A worm shaft runs between two ball bearings, one in each of the motor housings that are bolted on left and right. Thin pieces behind the bearings set its end play. A year's build takes 120, two to a shaft.
- Datum: the land at the bottom of the bearing's seat. The seat is 31.98 mm across; the land has a 23 mm bore.
- The bearing is a 6002, 15 × 32 × 9 mm. Its inner ring, 20.7 mm outside, turns and must stay free; only the outer ring may be touched.
- Machining leaves a gap of 0.65 to 1.2 mm, end play included, counted over both ends.
- The shaft should keep 0.02 to 0.1 mm of end play.
- Thrust from the worm: 490 N at peak, in either direction.
- Gear oil at up to about 70 °C.

The allowed end play is a window 0.08 mm wide, so the steps in thickness must be no larger. Cut from 0.3, 0.38, 0.46, 0.61 and 0.76 mm stock, pairs of shims give sums from 0.6 to 1.22 mm in steps of at most 0.08 mm. The usual piece is 0.46 mm.

The ring is 31.8 mm outside, which drops into the seat with 0.18 mm of play and cannot wander. Its bore is 27 mm, about 3 mm clear of the turning inner ring on each side. The 222 mm² that remain carry 490 N at 2.2 MPa.

Stainless 304 shim stock is rolled to gauge and indifferent to hot oil. A laser cuts the two circles, which needs no tool of its own.

The part in CadQuery (millimetres):

```python
"""Shaft shim."""

import cadquery as cq

SHIM_T, SHIM_PLAY = 0.46, 0.2  # shims are also cut from 0.3, 0.38, 0.61 and 0.76 stock, and chosen on assembly
SHAFT_BEARING = (15, 32, 9)
SHAFT_SHIM_BORE = 27


def shim(bore, outside, thickness=SHIM_T):
    return cq.Workplane("XY").circle(outside / 2).circle(bore / 2).extrude(thickness)


def make_shaft_shim():
    """Chosen to leave the motor shaft 0.02 to 0.1 of end play."""
    return shim(SHAFT_SHIM_BORE, SHAFT_BEARING[1] - SHIM_PLAY)


result = make_shaft_shim()
```
